At each end of a drone's cargo bay a short shelf ties the structure together and locates the removable cabin. We build 120 shelves a year.

Measure x from the middle of the bay's end frame into the bay, y from the centreline. The frame is 4 mm thick, with two slots 30.3 mm wide and 4.3 high at y ±40. Two upright webs, 4 mm thick, stand on the shelf at y ±68 and start at the frame; the shorter pair of feet ends at x 44.

The cabin's end wall comes up from below at x 35. It is 4 mm thick. A tongue 60 mm wide must pass through the shelf and locate the wall by hand, without jamming. The wall's shoulders, 84 mm wide in all, are drawn up against the underside with 175 N.

Expect damp and -20 to 45 °C.

The shelf is flat and bonded to the frame and both webs, so it is laser-cut from 4 mm birch plywood and sealed.

Two 30 mm tenons enter the frame's slots and set its height. The plate is 148 mm wide, which puts 4 mm of wood outside each web for a bead of adhesive. It ends at x 43, just inside the shorter web feet.

The slot for the cabin's tongue is 61 x 5.6 mm: 1 mm of play across and 1.6 mm lengthwise. The crew can find it by feel, and the cabin still sits in place.

As a shelf held only by the frame, it would hang on its two tenons: 175 N x 33 mm / (60 x 4² / 6) = 36 MPa. Tenons only 4 mm deep can't be trusted with that, so the webs must carry the load. Each shoulder pushes with 88 N about 31 mm inside a web, and the slot leaves 35 mm of the shelf's length to bear it: 88 N x 31 mm / (35 x 4² / 6) = 29 MPa on average, and more toward the free edge. Birch plywood breaks at some 60 MPa along its face grain, but at only about 10 across it. So the shelf must be cut from birch plywood with the face grain running from web to web.

Even then the average doesn't prove that the shelf holds, since the load sits only 8 mm from the free edge. Before the rest are cut, bond one shelf to its frame and webs and press the shoulders up against it with 350 N, twice the latches' pull. If it cracks, bond a second 4 mm layer on top, between the webs, with the same slot and grain.

The model, in FreeCAD:

```python
"""Deck. Reaches from a bay frame, at x = 0, under both side webs, and takes the tongue of a cabin wall."""

import FreeCAD as App
import Part
from FreeCAD import Vector

SIDES = (-1, 1)
PLY = 4
BAY_FRAME_X = (436, 798)
CABIN_WALL_X = (471, 763)
DECK = (43, 148)
TENON = 30
TENON_Y = 40


def plate(x0, x1, y0, y1):
    return Part.makeBox(x1 - x0, y1 - y0, PLY, Vector(x0, y0, -PLY / 2))


def window(x0, x1, y0, y1, corner=8):
    block = plate(x0, x1, y0, y1)
    return block.makeFillet(corner, [e for e in block.Edges if e.BoundBox.ZLength > PLY / 2])


def tenons(points):
    return [plate(x - PLY / 2, x + PLY / 2, y - TENON / 2, y + TENON / 2) for x, y in points]


(length, width), wall = DECK, CABIN_WALL_X[0] - BAY_FRAME_X[0]
deck = plate(PLY / 2, length, -width / 2, width / 2)
deck = deck.cut(window(wall - 2.8, wall + 2.8, -30.5, 30.5, 0.5))
deck = deck.multiFuse(tenons([(0, side * TENON_Y) for side in SIDES])).removeSplitter()

result = deck
Part.show(result)
```
